We need a carrier for the electronics of a tracked robot, so that boards and boxes can be wired on the bench and dropped into the hull as one; 40 a year. With x across and y ahead from the hull's middle, it rests on two rails at x = ±121, each with M4 threads at y = -20 and 110, and the room is x = ±134, y = -90 to 172. It carries a 124 × 106 mm board centred at (48, -12) and two of 90 × 62 at (-68, -36) and (-68, 34), on press-in standoffs for 4.2 mm holes, 4.5 mm in from each board's edges. A 100 × 64 computer (220 g) sits at (-56, 120) and two 64 × 44 radios (80 g each) at (52, 66) and (52, 128), each held by two M3 screws on its x centreline, 5 mm outside its ends.

Everything here is light and lies in one plane, so a flat plate will do. I cut it by laser from 3 mm aluminium 5052: at 40 a year that needs no tool, and the hole pattern can change with the boards.

The plate is 256 × 235 mm, which leaves 6 mm to each hull side for lowering it in. Four 4.5 mm holes meet the rails' threads. The twelve standoff holes are reamed to 4.2 mm, since a press fit wants a truer hole than the laser leaves. The computer's and radios' six M3 holes are tapped straight into the plate: 3 mm gives six threads, enough for boxes of 220 g and less.

Under each board and box I cut a window 20 mm smaller than its outline. That leaves a 10 mm border for the fixings and removes about a third of the plate, some 0.16 kg. All corners have a 5 mm radius.

The part in OpenSCAD (millimetres):

```openscad
// Tray.

$fn = 96;

TRAY_X = 128;
TRAY_Y = [-70, 165];
TRAY_T = 3;
RAIL_X = 121;
TRAY_SCREWS_Y = [-20, 110];
CLEAR_4 = 4.5;
STANDOFF_D = 4.2;
POWER_BOARD = [124, 106];
POWER_BOARD_AT = [48, -12];
DRIVER_BOARD = [90, 62];
DRIVER_BOARDS_AT = [[-68, -36], [-68, 34]];
BOARD_INSET = 4.5;
COMPUTER = [100, 64];
COMPUTER_AT = [-56, 120];
RADIO = [64, 44];
RADIOS_AT = [[52, 66], [52, 128]];
BOX_EAR = 5;

WINDOW_INSET = 10;
CORNER_R = 5;
BOX_SCREW_D = 3;

function corners(size, inset) =
    [for (sx = [-1, 1], sy = [-1, 1]) [sx * (size[0] / 2 - inset), sy * (size[1] / 2 - inset)]];

function board_screws(size, at) = [for (p = corners(size, BOARD_INSET)) at + p];

function box_screws(size, at) =
    [for (s = [-1, 1]) [at[0] + s * (size[0] / 2 + BOX_EAR), at[1]]];

function standoffs() = concat(
    board_screws(POWER_BOARD, POWER_BOARD_AT),
    [for (at = DRIVER_BOARDS_AT, p = board_screws(DRIVER_BOARD, at)) p]
);

function tray_screws() = [for (s = [-1, 1], y = TRAY_SCREWS_Y) [s * RAIL_X, y]];

module panel(u0, u1, v0, v1, r) {
    translate([u0 + r, v0 + r])
        offset(r = r)
            square([u1 - u0 - 2 * r, v1 - v0 - 2 * r]);
}

module window(size, at) {
    u = size[0] / 2 - WINDOW_INSET;
    v = size[1] / 2 - WINDOW_INSET;
    panel(at[0] - u, at[0] + u, at[1] - v, at[1] + v, CORNER_R);
}

module holes(d, at) {
    for (p = at)
        translate(p)
            circle(d = d);
}

module tray() {
    linear_extrude(height = TRAY_T)
        difference() {
            panel(-TRAY_X, TRAY_X, TRAY_Y[0], TRAY_Y[1], CORNER_R);

            window(POWER_BOARD, POWER_BOARD_AT);
            window(COMPUTER, COMPUTER_AT);
            for (at = RADIOS_AT)
                window(RADIO, at);
            for (at = DRIVER_BOARDS_AT)
                window(DRIVER_BOARD, at);

            holes(CLEAR_4, tray_screws());
            holes(STANDOFF_D, standoffs());
            holes(BOX_SCREW_D, box_screws(COMPUTER, COMPUTER_AT));
            for (at = RADIOS_AT)
                holes(BOX_SCREW_D, box_screws(RADIO, at));
        }
}

tray();
```
